This is the fixed part of a small brushless motor that drives a quadcopter's propeller. Heights count from the arm's top face. Four M3 screws come up through the arm at 45° to its length, one opposite pair 16 mm apart and the other 19 mm; their tips reach 3.5 mm.

Two 3 × 8 × 4 mm bearings carry the shaft, whose shoulder rests on the upper one at 12.5 mm and whose clip bears on the lower one at 0. A stator with a 10.04 mm bore stands from 6 to 11 mm, and its coils hang down to 4.2 mm. The bell, 27.9 mm across, turns above 5.5 mm. Three leads leave along the arm, toward −x.

The propeller pulls up with 10 N and twists with 0.12 N·m, at up to 26,000 rpm. Mass at the arm's end matters. The firm builds 4,000 motors a year.

Bearings and stator must share one axis, so the base is turned from 7075 aluminium, which keeps strength in thin walls and short threads.

A central tube, 10 mm outside, carries the stator. A step of 11.5 mm sets its height at 6 mm. The bearings press into 7.99 mm seats at the tube's two ends, as far apart as its length allows. Between them the bore narrows to 6.6 mm. The propeller's pull comes up through the clip and the lower bearing onto that shoulder, so the press fit doesn't carry it.

The floor is 3 mm thick and tapped right through, and the screw tips still clear the coils by 0.7 mm. A rim rises to 5 mm, flush with the bell's diameter and 0.5 mm below it, to shield the winding. A 6.5 mm notch in the rim lets the leads out. Four 5 mm holes in the floor save about 0.7 g.

The part in CadQuery (millimetres):

```python
"""Motor base."""

import math
import cadquery as cq

MOTOR_D = 27.9
FOOT_HOLES = (16, 19)  # the standard foot of a 22 size motor: M3 on a 16 x 19 cross
BASE_FOOT_D, BASE_FLOOR, BASE_RIM_Z, BASE_H, BASE_CUP_D = 25, 3, 3.8, 5, 25
TUBE_D, TUBE_STEP_D, TUBE_H, TUBE_WEB_D = 10, 11.5, 12.5, 6.6
BASE_VENT_R, BASE_VENT_D, LEAD_NOTCH_W = 9, 5, 6.5
BEARING_D = 8
BEARING_W = 4
BEARING_SEAT_D = BEARING_D - 0.01  # a light press against a shoulder, N7
STATOR_Z = 6
LEAD_IN = 0.3


def turned(profile):
    """The half section of a round piece, from radius and height."""
    return cq.Workplane("XZ").polyline(profile).close()


FOOT = [(d / 2 * math.cos(math.radians(45 + 90 * k)), d / 2 * math.sin(math.radians(45 + 90 * k))) for k, d in enumerate(FOOT_HOLES * 2)]

seat, web, tube, c = BEARING_SEAT_D / 2, TUBE_WEB_D / 2, TUBE_D / 2, LEAD_IN
profile = [(seat + c, 0), (BASE_FOOT_D / 2, 0), (MOTOR_D / 2, BASE_RIM_Z), (MOTOR_D / 2, BASE_H), (BASE_CUP_D / 2, BASE_H), (BASE_CUP_D / 2, BASE_FLOOR),
           (TUBE_STEP_D / 2, BASE_FLOOR), (TUBE_STEP_D / 2, STATOR_Z), (tube, STATOR_Z), (tube, TUBE_H - c), (tube - c, TUBE_H), (seat + c, TUBE_H),
           (seat, TUBE_H - c), (seat, TUBE_H - BEARING_W), (web, TUBE_H - BEARING_W), (web, BEARING_W), (seat, BEARING_W), (seat, c)]

foot_holes = cq.Workplane("XY").pushPoints(FOOT).circle(1.5).extrude(BASE_FLOOR)
vents = cq.Workplane("XY").polarArray(BASE_VENT_R, 0, 360, 4).circle(BASE_VENT_D / 2).extrude(BASE_FLOOR)
# the leads leave along the arm
lead_notch = (
    cq.Workplane("XY", origin=(-MOTOR_D / 2, 0, BASE_FLOOR))
    .box(MOTOR_D / 3, LEAD_NOTCH_W, BASE_H, centered=(True, True, False))
)

base = (
    turned(profile)
    .revolve(360, (0, 0, 0), (0, 1, 0))
    .cut(foot_holes)
    .cut(vents)
    .cut(lead_notch)
)

result = base
```
